Three load terminals of a 600 V, 200 A busway plug-in unit, 25 x 6 mm copper bars at 80 mm pitch, must stand 17 mm above an earthed steel bridge with 25.4 mm of creepage to it. Measured from the row of fuse clips toward the side wall, the bridge lies from 22 to 106 mm and takes 4.8 mm screws at 34 and 94 mm, 40 mm each side of the middle bar; the bars are screwed down at 27 mm, the first also at 83 and the second at 55, and M8 lug bolts at 98, 70 and 42 mm reach 11 mm below them to nuts that no spanner can hold. The fuse clips' M6 screws, at 6.5 mm, stand 0.9 mm out beneath the bars. The first two cables, up to 16.5 mm thick bare, cross the later lanes at 121 and 93 mm; fuses are pushed in with 75 N a clip, the joints run warm in air up to 40 °C, and 1,000 are needed a year.

Screws press warm copper onto this base, and the lug bolts' nuts turn against it, so it is compression-moulded in BMC, which doesn't creep as a thermoplastic would. It is a hollow deck, 17 mm high with 4 mm walls.

Creepage sets its outline. The sides stand 13.5 mm beyond the outer bars, and with the 17 mm height that makes about 30 mm to the bridge. Toward the wall the deck overhangs the bridge by 12 mm, which gives about 29.

Hexagon pockets, 13.6 mm across flats, hold the M8 nuts while the bolts are tightened from above. They are 12 mm deep for the bolts' 11, and solid bosses of 23 mm carry them. Holes for the other screws are cored blind from either side, so no screw bridges copper and steel.

Two barriers, 42 mm high, part the phases. They end at 104.5 and 76.5 mm, each about 8 mm short of the nearest cable's bare conductor. Low ribs keep the bars in line.

The part in CadQuery (millimetres):

```python
"""Load base."""

import math

import cadquery as cq

CORED = 4.2
PITCH = 80
POLES = (-PITCH, 0, PITCH)
BAR_W = 25
CLIP_SCREW = -6.5
DECK = 17
RIB = 4
DRAFT = 0.6
BARRIERS = (-103, -PITCH / 2, PITCH / 2, 103)
LOAD_FIX, LUG_FIX, LOAD_POSTS = -27, -42, [(x, y) for x in (-34, -94) for y in BARRIERS[1:3]]
STAGGER = (56, 28, 0)  # each load cable runs straight past the next lug into the wiring bay
LIP_X = -30.5
LUG_BOLTS = [(LUG_FIX - reach, y) for reach, y in zip(STAGGER, POLES)]
LOAD_SCREWS = [(LOAD_FIX - x, y) for reach, y in zip(STAGGER, POLES) for x in sorted({0, reach})]


def drafted(z0, z1, x0, y0, x1, y1, r=0):
    """A moulded block that narrows from z0 to z1."""
    profile = cq.Sketch().rect(x1 - x0, y1 - y0)
    if r:
        profile = profile.vertices().fillet(r)
    return (
        cq.Workplane("XY", origin=((x0 + x1) / 2, (y0 + y1) / 2, z0))
        .placeSketch(profile)
        .extrude(z1 - z0, taper=DRAFT)
    )


def bosses(z0, z1, d, points):
    """Moulded bosses or cored holes that narrow from d at z0 toward z1."""
    height = abs(z1 - z0)
    cone = cq.Solid.makeCone(
        d / 2,
        d / 2 - height * math.sin(math.radians(DRAFT)),
        height,
        cq.Vector(0, 0, 0),
        cq.Vector(0, 0, 1 if z1 > z0 else -1),
    )
    return (
        cq.Workplane("XY", origin=(0, 0, z0))
        .pushPoints(points)
        .eachpoint(lambda loc: cone.moved(loc), useLocalCoordinates=True)
    )


def deck(x0, x1, half):
    """A raised floor, hollow beneath, with a pair of guide ribs for each pole's bar."""
    floor = drafted(0, DECK, x0, -half, x1, half, 3).cut(
        drafted(0, DECK - RIB, x0 + RIB, RIB - half, x1 - RIB, half - RIB, 2)
    )
    for y in [pole + s * (BAR_W / 2 + 1.8) for pole in POLES for s in (-1, 1)]:
        floor = floor.union(drafted(DECK, DECK + 3, x0 + 3, y - 1.5, x1 - 3, y + 1.5))
    return floor


base = deck(LUG_BOLTS[0][0] - 20, 18, PITCH + 26)
for y, (x, _) in zip(BARRIERS[1:3], LUG_BOLTS[1:]):  # each barrier ends with the nearer lug
    base = base.union(drafted(DECK, DECK + 42, x + LIP_X - 4, y - RIB / 2, 17, y + RIB / 2))

pockets = (
    cq.Workplane(cq.Plane((0, 0, DECK), (1, 0, 0), (0, 0, -1)))
    .pushPoints([(x, -y) for x, y in LUG_BOLTS])
    .polygon(6, 2 * 6.8 / math.cos(math.pi / 6))
    .extrude(12, taper=DRAFT)
)

result = (
    base.union(bosses(DECK - RIB, 0, 12, LOAD_SCREWS + LOAD_POSTS))
    .union(bosses(DECK - RIB, 0, 23, LUG_BOLTS))
    .cut(pockets)
    .cut(bosses(DECK, DECK - 12, CORED, LOAD_SCREWS))
    .cut(bosses(DECK, DECK - 1.8, 8, [(CLIP_SCREW, y) for y in POLES]))
    .cut(bosses(0, 14, CORED, LOAD_POSTS))
)
```
